Design the ring that joins a disk drive's head arm to its two pivot bearings. The bearings must sit exactly in line, or the arm will turn unevenly.

From the lower bearing's underside as z0: the bearings are 9 mm across and 3 mm thick, at z0 to 3 and z4 to 7. Only their outer rings, from 6.4 mm outwards, may be touched. They are bonded in, with 4 N of axial preload between them. The arm has an 11.00 mm bore in a hub 14 mm across, which reaches from z0.8 to z6.3 and is bonded on. Below z0.8 there is room to 17 mm across. A fixed shoulder lies at z-0.3, so nothing may reach below z0.

The arm swings 28 degrees and pushes sideways with about 30 N in a shock. 5 to 55 °C, clean air. 2,000,000 a year.

Two seats in line call for one holding, so the sleeve is turned from free-cutting 303 stainless, with both seats and the outside cut in a single chucking. It is passivated for the clean chamber.

A 1 mm rib with an 8 mm bore is left between the seats. It spaces the bearings and touches only their outer rings, 0.5 mm wide, well clear of the inner ones.

The seats are 9.02 mm and the outside is 10.98 mm. Each joint thus has 0.02 mm of play: the parts slip together without force that would dent the bearings, and the bond fills the rest. The wall at the seats is just under 1 mm.

A flange 13 mm across and 0.8 mm thick carries the arm's hub and sets its height. Small chamfers lead the bearings in.

CAD program (CadQuery, mm):

```python
"""Pivot sleeve."""

import cadquery as cq

CHAMFER = 0.15
GLUE = 0.02  # play of a bonded round seat
BEARING_D, BEARING_W, BEARING_GAP = 9, 3, 1  # both rings slip into place and are bonded
SLEEVE_D, SLEEVE_BORE, SLEEVE_RIM, SLEEVE_FLANGE = 11, 8, 13, 0.8
SLEEVE_H = 2 * BEARING_W + BEARING_GAP

sleeve = (
    cq.Workplane("XY")
    .circle(SLEEVE_RIM / 2)
    .extrude(SLEEVE_FLANGE)
    .faces(">Z")
    .workplane()
    .circle((SLEEVE_D - GLUE) / 2)
    .extrude(SLEEVE_H - SLEEVE_FLANGE)
    .faces(">Z")
    .workplane()
    .cboreHole(SLEEVE_BORE, BEARING_D + GLUE, BEARING_W)
    .faces("<Z")
    .workplane()
    .hole(BEARING_D + GLUE, BEARING_W)
    .faces("<Z or >Z")
    .edges(cq.selectors.RadiusNthSelector(0))
    .chamfer(CHAMFER)
)

result = sleeve
```
